For a robot exercise we want a block with four nests, into which the arm sets round counters of 17 mm diameter that the school supplies. Four blocks go on each tray, so 400 a year.

The tray is 10 mm aluminium. At each place it has two M3 through threads, 37 mm apart, parallel to the tray's edge; their midpoint is the datum. A raised grid plate begins 27 mm to one side, and the tray ends 22.5 mm to the other. The block should not stick out past the tray.

Counters arrive from straight above and must drop in without jamming, yet sit where the program expects them. Nothing may stand proud of the top face, as the gripper comes down close to it. Students bump the block and handle it all day, so it should have no sharp edges and must be removable from above.

Counters of 17 mm get nests of 18 mm, loose enough to drop in and close enough to find again. They are 8 mm deep and 21 mm apart, which leaves 3 mm of metal between them.

Another 3 mm outside them makes the block 45 mm square. It then ends flush with the tray and stays 4.5 mm clear of the grid plate. It is 27 mm high.

The two screws stand on the middle line, between nests and edge. Their heads sink 3.5 mm, half a millimetre below the top. This is the tightest place: 1 mm of wall remains outside each head and 1.2 mm toward the nests. An M3 x 30 screw then reaches 6.5 mm into the tray.

Walls that thin suit milled 6061 bar. It takes two set-ups, and tumbling takes off the sharp edges.

The part in OpenSCAD (millimetres):

```openscad
// Corner block.

$fn = 96;

CORNER_W = 45;
CORNER_H = 27;
CUP_D = 18;
CUP_PITCH = 21;
CUP_DEEP = 8;
CORNER_SCREWS = [[0, -18.5], [0, 18.5]];
CORNER_SINK = 3.5;
CLEAR = 3.4;
COUNTERBORE = 6;
eps = 0.01;

// Hole sunk from the top face
module hole(d, depth) {
    translate([0, 0, CORNER_H - depth])
        cylinder(d = d, h = depth + eps);
}

module counterbored() {
    hole(CLEAR, CORNER_H + eps);
    hole(COUNTERBORE, CORNER_SINK);
}

module corner_block() {
    difference() {
        translate([-CORNER_W / 2, -CORNER_W / 2, 0])
            cube([CORNER_W, CORNER_W, CORNER_H]);

        for (i = [-1, 1], j = [-1, 1])
            translate([i * CUP_PITCH / 2, j * CUP_PITCH / 2, 0])
                hole(CUP_D, CUP_DEEP);

        for (p = CORNER_SCREWS)
            translate(p)
                counterbored();
    }
}

corner_block();
```
